The handle of a bench tube bender comes off for packing. This piece stays in the lever and carries it. Distances run outward from the shoulder at the bottom of the lever's socket.

- Socket: 28 mm H7, 30 mm deep, in ductile iron. The joint is permanent.
- An M6 set screw enters the socket from below at 13 mm, and must keep the piece from creeping out over 20,000 pulls.
- An M18 screw slides in and out along the axis, from the shoulder to 78 mm at most.
- Handle: a steel tube, 32 x 3 mm, that slides on by hand. Its near end stops at 143 mm.
- The hand pulls sideways with 640 N at 517 mm.
- Workshop dirt, no care.
- 3,000 a year.

At the socket's mouth the hand's moment is 640 N x 487 mm = 312 N m, and the middle must stay hollow for the screw. I turn the piece from C45 bar. With an 18.5 mm hole in 28 mm, the stress there is 180 MPa. In the groove, with less metal, it stays below about 275 MPa, against a yield of some 410.

The seat is 28.07 mm, a press fit, with a tapered lead-in at its end and another behind the groove. The groove is 6.5 mm wide and centred at 13 mm. The set screw stands in it, so the stub can't work its way out.

The hole is 82 mm deep, 4 mm more than the screw needs. Beyond it the bar is solid.

At 143 mm the stub steps down to 25.6 mm for 75 mm. The tube's 26 mm bore slides over that and stops at the step. A chamfer starts it.

The model, in CadQuery:

```python
"""Stub."""

from math import radians, tan
import cadquery as cq

CHAMFER = 1
SEAT_BORE = 28
SEAT_FROM = 221
STUB_TIGHT = 0.07  # the stub's press fit carries the hand's pull
STUB_D, STUB_L, TAIL_BORE, STUB_HOLE_L = SEAT_BORE + STUB_TIGHT, 143, 18.5, 82  # the hole for the screw's tail
STUB_LEAD, STUB_LEAD_L = 0.5, 2  # leads the stub into its press fit
LOCK_X, LOCK_D, LOCK_W = 234, 25.5, 6.5  # a set screw stands in this groove, so that the stub can't work out of its seat
LOCK_FROM, LOCK_TO = LOCK_X - SEAT_FROM - LOCK_W / 2, LOCK_X - SEAT_FROM + LOCK_W / 2
PIN_D, PIN_L = 25.6, 75  # the extension slips over this reduced end and comes off for packing


def drill(d, depth):
    """A drilled hole from z = 0 down, with its 140 degree point."""
    return (
        cq.Workplane("XZ")
        .polyline([(0, 0), (d / 2, 0), (d / 2, -depth), (0, -depth - d / 2 * tan(radians(20)))])
        .close()
        .revolve(360, (0, 0), (0, 1))
    )


p = cq.Workplane("XY").circle(LOCK_D / 2).extrude(STUB_L)
for start, end in ((0, LOCK_FROM), (LOCK_TO, STUB_L)):  # before and behind the groove, each with its lead-in
    p = p.union(
        cq.Workplane("XZ")
        .polyline([
            (0, start),
            (STUB_D / 2 - STUB_LEAD, start),
            (STUB_D / 2, start + STUB_LEAD_L),
            (STUB_D / 2, end),
            (0, end),
        ])
        .close()
        .revolve(360, (0, 0), (0, 1))
    )
pin = (
    cq.Workplane("XY", origin=(0, 0, STUB_L))
    .circle(PIN_D / 2)
    .extrude(PIN_L)
    .faces(">Z")
    .edges()
    .chamfer(CHAMFER)
)
p = p.union(pin)
p = p.cut(drill(TAIL_BORE, STUB_HOLE_L).rotate((0, 0, 0), (1, 0, 0), 180))

result = p
```
